A bench station raises a small chuck under a probe card on a vertical ram, and this part is the ram's upper guide: the ram is hardened steel, ground to 15.99 mm, slides 10 mm in grease and may have 0.01 mm of play. Heights count upward from the underside of an aluminium deck: its hole is 22 mm across from 0 to 8 mm and 24.5 mm across from 8 to 9.5 mm, a moving flange comes down to 10 mm, a fork rises to −9.2 mm, and a return spring of 23.2 mm inside diameter bears on the underside and must be centred there. The lower guide, centred at −60 mm, is shifted up to 0.08 mm either way to level the chuck, and the ram must be free to follow under a side load of up to 40 N; 100 are needed a year.

The play has to be small, yet the ram must still lean for levelling, so the length of the bearing land matters as much as its bore. I make the land 8 mm long: 0.01 / 8 × 65.5 mm gives the 0.08 mm asked for at the lower guide. A land over the whole 13 mm would allow only 0.05 mm. It sits at the top, where it gives the longest span to the lower guide, and the bore below is opened to 17 mm.

Bronze runs well on hardened steel in grease, and 40 N on 16 × 8 mm is only 0.3 MPa. The bush is turned and its 16 mm bore honed to the ram. Its outside is 21.97 mm, so it is bonded in; a press fit would close the honed bore. A 24 mm lip, 1.5 mm thick, sets its height. The lower end stands 3.5 mm out of the deck and centres the spring with 0.6 mm of room all round.

The model, in CadQuery:

```python
"""Guide bush, upright; z = 0 is its lower end, 3.5 mm below the deck's underside."""

import cadquery as cq

EDGE = 0.3
PLAY = 0.03
BORE_D = 16
LAND = 8
BUSH_D = 22
BUSH_L = 13
LIP_D = 24
LIP_T = 1.5

bush = (
    cq.Workplane("XY")
    .circle((BUSH_D - PLAY) / 2)
    .extrude(BUSH_L)
    .faces("<Z")
    .edges()
    .chamfer(EDGE)
)

lip = (
    cq.Workplane("XY", origin=(0, 0, BUSH_L - LIP_T))
    .circle(LIP_D / 2)
    .extrude(LIP_T)
    .edges("%CIRCLE")
    .chamfer(EDGE)
)

relief = cq.Workplane("XY").circle((BORE_D + 1) / 2).extrude(BUSH_L - LAND)

result = (
    bush.union(lip)
    .faces(">Z")
    .workplane(origin=(0, 0, BUSH_L))
    .hole(BORE_D)
    .cut(relief)
)
```
